In a punch press an eccentric of 189.85 mm diameter turns inside the large eye of a connecting rod, at up to 350 turns a minute, and this part is the bearing between them. The eye is bored 210 mm and is 76.2 mm wide, and nothing may stand out of its faces. The rod pushes with 267 kN at rated load and 400 kN at overload. Pressure oil arrives at half the width through a hollow 8 mm pin, fixed in the rod, whose tip lies 96.5 mm from the eye's axis. Two rods in each of 24 presses a year make 48 pieces.

The load is high and comes in pulses, with oil always present, so I choose phosphor bronze. The pressure is 267 kN / (190 x 68 mm) = 21 MPa, with groove and chamfers taken off the width.

The bush is turned from tube, with seat and bore in one chucking so that they run true. Its outside is 210.09 mm, a 0.09 mm press fit. The bore closes as the bush goes in, so it is turned 190.09 mm and ends near 190 mm, with 0.15 mm of running play. The wall is 10 mm.

A groove 6 mm wide and 1.5 mm deep carries oil right round the eccentric. One 8 mm hole leads into it and takes the rod's pin, which also keeps the bush from turning. The pin's tip ends level with the groove's bottom, clear of the eccentric. Chamfers of 1 mm at both ends ease pressing and assembly.

The part in OpenSCAD (millimetres):

```openscad
// Big-end bush.

$fn = 360;

ECCENTRIC_D = 190;
OIL_GROOVE = 6;
PRESS = 0.09;
OIL_PIN_D = 8;
OIL_PIN_BACK = 1.5;
ROD_T = 76.2;
BIG_BORE = 210;

// Round the middle of a bush, as deep as its hollow pin stands back.
module oil_groove(bore, width) {
    translate([0, 0, (width - OIL_GROOVE) / 2])
        cylinder(h = OIL_GROOVE, r = bore / 2 + OIL_PIN_BACK);
}

module sleeve(outside, bore, length, edge) {
    ro = outside / 2;
    ri = bore / 2;
    rotate_extrude()
        polygon([
            [ri + edge, 0],
            [ro - edge, 0],
            [ro, edge],
            [ro, length - edge],
            [ro - edge, length],
            [ri + edge, length],
            [ri, length - edge],
            [ri, edge]
        ]);
}

outside = BIG_BORE;
bore = ECCENTRIC_D;

module oil_hole() {
    translate([0, 0, ROD_T / 2])
        rotate([-90, 0, 0])
            cylinder(h = outside, d = OIL_PIN_D);
}

difference() {
    sleeve(outside + PRESS, bore + PRESS, ROD_T, 1);
    oil_groove(bore + PRESS, ROD_T);
    oil_hole();
}
```
